- Task: pump and seal in a small spray pump, between the liquid and a reciprocating plunger.
- Datum: the pump's axis; z towards the liquid.
- Outside, a recess of 43.2 mm diameter and 1.6 mm depth takes the rim. A cover with a 36 mm chamber clamps it.
- In the middle, a plunger face about 20 mm across and an 18 mm washer clamp it round a 6.6 mm spigot, with 1.6 mm between them.
- Stroke: 0.8 mm each way, 1,220 times a minute.
- Pressure: 4 bar in work, 5 bar at the relief valve.
- Behind the free part there is 2.6 mm of room towards the plunger.
- Herbicides, insecticides and their solvents.
- 10,000 a year.

A flat disc would have to stretch at every stroke. This one has a rounded trough, 2 mm deep, in the 8 mm between plunger and chamber wall. It rolls instead, and the stroke mostly bends it. The trough hangs away from the liquid, so the pressure pushes it the way it already bulges.

FKM is chosen for the solvents in crop sprays. Moulding suits a round part of one thickness: 2 mm throughout, in the trough as well, so no thin ring takes all the bending.

The rim reaches 42 mm diameter, which gives the cover a ring 3 mm wide to clamp. Rim and hub are both squeezed from 2 to 1.6 mm, a fifth, so the diaphragm is its own gasket at both places. Fatigue life in real chemicals is still to be tested.

The part in build123d (millimetres):

```python
"""Diaphragm. A roll, 8 mm wide, between the clamped rim and the hub: the stroke bends it by 6 %."""

import math
from build123d import *

PLUNGER_D = 20
CHAMBER_D = 36
DIAPHRAGM_T = 2


def sin(a):
    return math.sin(math.radians(a))


def tan(a):
    return math.tan(math.radians(a))


def sketch(points, z=0):
    """A face through corners (x, y, radius) at height z, which may be a slope: ((x, z), (x, z))."""
    (xa, za), (xb, zb) = z if isinstance(z, tuple) else ((0, z), (1, z))
    spots = [Vector(p[0], p[1], za + (zb - za) * (p[0] - xa) / (xb - xa)) for p in points]
    bends = []
    for k, p in enumerate(spots):
        r = points[k][2] if len(points[k]) > 2 else 0
        a, b = (spots[k - 1] - p).normalized(), (spots[(k + 1) % len(spots)] - p).normalized()
        half = a.get_angle(b) / 2
        bends.append((p + a * (r / tan(half)), p + (a + b).normalized() * (r / sin(half) - r), p + b * (r / tan(half))) if r else (p,))
    edges = []
    for k, bend in enumerate(bends):
        if (bend[0] - bends[k - 1][-1]).length > 1e-6:
            edges.append(Edge.make_line(bends[k - 1][-1], bend[0]))
        if len(bend) == 3:
            edges.append(Edge.make_three_point_arc(*bend))
    return Face(Wire(edges))


def turned(profile, at=((0, 0),), on=Plane.XY, mode=Mode.ADD):
    """A profile of (r, z, corner radius) revolved about z, at each place."""
    solid = Solid.revolve(Plane.XZ * sketch(profile), 360, Axis.Z)
    return add([on * (Pos(*p) * solid) for p in at], mode=mode)


DIAPHRAGM_D = 42
DIAPHRAGM_HOLE = 6.6
DIAPHRAGM_ROLL = 2

inner, outer = PLUNGER_D / 2, CHAMBER_D / 2
dry, wet = ([(DIAPHRAGM_HOLE / 2, z), (inner + shift, z), ((inner + outer) / 2, z - dip, r), (outer - shift, z), (DIAPHRAGM_D / 2, z)]
            for z, shift, dip, r in ((0, 0, 1.5 * DIAPHRAGM_ROLL, 4), (DIAPHRAGM_T, 0.7, 1.25 * DIAPHRAGM_ROLL, 2)))
with BuildPart() as part:
    turned(dry + wet[::-1])

result = part.part
```
